We need the outlet that lays lines of pancake batter on a hot plate. It screws into the bottle's plastic neck by hand and comes off for washing every day.

Datum: the neck's flat end face, about 13.5 mm across, on its axis. Above it is an M8 x 1.25 internal thread, 15 mm deep. The neck then passes down through a 14.5 mm hole with the nozzle already fitted. A soft cap with a 13 mm bore, 12 mm deep, is pushed over the nozzle from below until its rim meets the neck; its floor must then shut the outlet. The plate is 5 to 15 mm below the tip and at up to 180 °C. Batter of 2 Pa s must flow at 0.3 ml/s with no more than 5 kPa. Food contact. 2,000 a year.

Pressure sets the bore. A 2.5 mm hole through the whole 25.5 mm length would need about 16 kPa at 0.3 ml/s. So it is 2.5 mm for only the last 4 mm, which takes 2.5 kPa. Above that it is 4.5 mm, which takes another 1.2 kPa. The sum of 3.7 kPa leaves room under the limit for the losses at entry and outlet, and a short cone joins the two without a ledge.

Stainless 303 turns well, resists washing and doesn't mind the heat. The whole part is round, so it comes off a bar lathe.

The tip ends 12 mm below the neck, where the soft cap's floor meets it. It is only 3.6 mm across, so little batter clings there, and flares to a collar 13.6 mm wide and 8 mm long. The collar gives fingers a hold, seals on the neck's end, fits the cap's 13 mm bore tightly and still passes the 14.5 mm hole. It is drawn smooth, and wet fingers would slip on it, so the drawing must call for a knurl, no more than 13.6 mm across when finished. A 2 mm relief lets the M8 thread run home.

CAD program (CadQuery, mm):

```python
"""Nozzle. The tip lies on z = 0 and the neck's end face on z = 12, with z up. NECK_Z and TIP_Z are heights above the table."""

import math
import cadquery as cq

NECK_Z = 101
NECK_THREAD = 8
TIP_Z, TIP_D, NOZZLE_BORE, NOZZLE_ENTRY, COLLAR_D, COLLAR_H, NOZZLE_THREAD_L = 89, 3.6, 2.5, 4.5, 13.6, 8, 13.5


def lean(height, draft):
    """How far a drafted wall leans over its height."""
    return height * math.tan(math.radians(draft))


def turned(points):
    """A profile of (radius, z) revolved about z."""
    return cq.Workplane("XZ").polyline(points).close().revolve(360, (0, 0, 0), (0, 1, 0))


def nozzle_profile():
    """The outside from the tip up: cone, collar, thread relief, M8. The collar is to be knurled for the fingers, though the knurl isn't drawn. It is as wide as the bottle's neck, on whose end it seals."""
    collar, top, r = NECK_Z - TIP_Z, NECK_Z - TIP_Z + NOZZLE_THREAD_L, NECK_THREAD / 2
    return [(TIP_D / 2, 0), (COLLAR_D / 2, collar - COLLAR_H), (COLLAR_D / 2, collar), (r - 0.9, collar), (r - 0.9, collar + 2), (r, collar + 2), (r, top - 0.8), (r - 0.8, top)]


outside = nozzle_profile()
top, throat = outside[-1][1], outside[1][1]
nozzle = turned([(NOZZLE_BORE / 2, 0), *outside, (NOZZLE_ENTRY / 2, top), (NOZZLE_ENTRY / 2, throat + lean((NOZZLE_ENTRY - NOZZLE_BORE) / 2, 31)), (NOZZLE_BORE / 2, throat)])

result = nozzle
```
